A pressure gauge on the front of a gas-insulated switchgear cabinet must be carried by, and connected to, a self-closing valve welded to the tank behind it. Their sealing faces look at each other on one axis, the gauge's at 0 and the valve's at 142 mm; each has an M12 port, 14 mm deep in the gauge and 15 mm in the valve, ringed by an O-ring groove of 19.2 mm outside diameter, and the valve stays open only while a threaded end is screwed into it. The gas reaches 0.65 bar and must stay in for the cabinet's life indoors, a mechanism plate passes 22 mm beside the axis, and 120 are needed a year.

One piece of stainless hexagon bar does the work of pipe, bracket and two fittings, so the only joints are the two O-rings. It doesn't rust, and is passivated.

The hexagon is 24 mm across flats and 142 mm long. Its end faces cover the 19.2 mm grooves with 2.4 mm to spare all round, and are turned smooth for the rings. Its corners reach 13.9 mm from the axis, clear of the plate at 22 mm. Its flats take a spanner.

Each end is turned to an M12 stud 12 mm long. That is shorter than either port, so the shoulder seats before the thread bottoms. A relief behind the thread lets it screw right home.

The bore only passes pressure, so 4 mm is enough, and leaves 2.8 mm of wall under the thread relief. At 166 mm it is 41 diameters deep, and is gun-drilled.

CAD program (OpenSCAD, mm):

```openscad
// Gauge stem.

$fn = 96;

PITCH = 1.75;  // M12
GAUGE_PORT = [24, 38];
VALVE_PORT = [180, 195];
GAS_THREAD = 12;
GAS_BORE = 4;
GAUGE_STUDS = [
    [GAUGE_PORT[1] - GAS_THREAD, GAUGE_PORT[1]],
    [VALVE_PORT[0] + GAS_THREAD, VALVE_PORT[0]]
];  // tip, shoulder
STEM_AF = 24;
eps = 0.01;

function reversed(points) = [for (i = [len(points) - 1 : -1 : 0]) points[i]];

// The profile of a threaded end: chamfer, thread, and a relief of two pitches.
function stud(d, tip, shoulder) =
    let (
        way = shoulder > tip ? 1 : -1,
        deep = round(0.7 * PITCH * 10) / 10,
        relief = shoulder - way * 2 * PITCH
    )
    [
        [d / 2 - deep, tip],
        [d / 2, tip + way * deep],
        [d / 2, relief],
        [d / 2 - deep, relief],
        [d / 2 - deep, shoulder]
    ];

module hexagon(af, turn = 0) {
    rotate(turn)
        circle(r = af / 2 / cos(30), $fn = 6);
}

// Hexagon bar. Its shoulders close the O-ring grooves of gauge and valve.
// It lies along y, measured from the cabinet's front: the gauge's sealing face is at y = 38, the valve's at y = 180.
module gauge_stem() {
    front = GAUGE_STUDS[0];
    back = GAUGE_STUDS[1];

    rotate([-90, 0, 0])
        difference() {
            union() {
                rotate_extrude()
                    polygon(concat(
                        [[0, front[0]]],
                        stud(GAS_THREAD, front[0], front[1]),
                        reversed(stud(GAS_THREAD, back[0], back[1])),
                        [[0, back[0]]]
                    ));
                translate([0, 0, front[1]])
                    linear_extrude(height = back[1] - front[1])
                        hexagon(STEM_AF, 30);
            }
            translate([0, 0, front[0] - eps])
                cylinder(d = GAS_BORE, h = back[0] - front[0] + 2 * eps);
        }
}

gauge_stem();
```
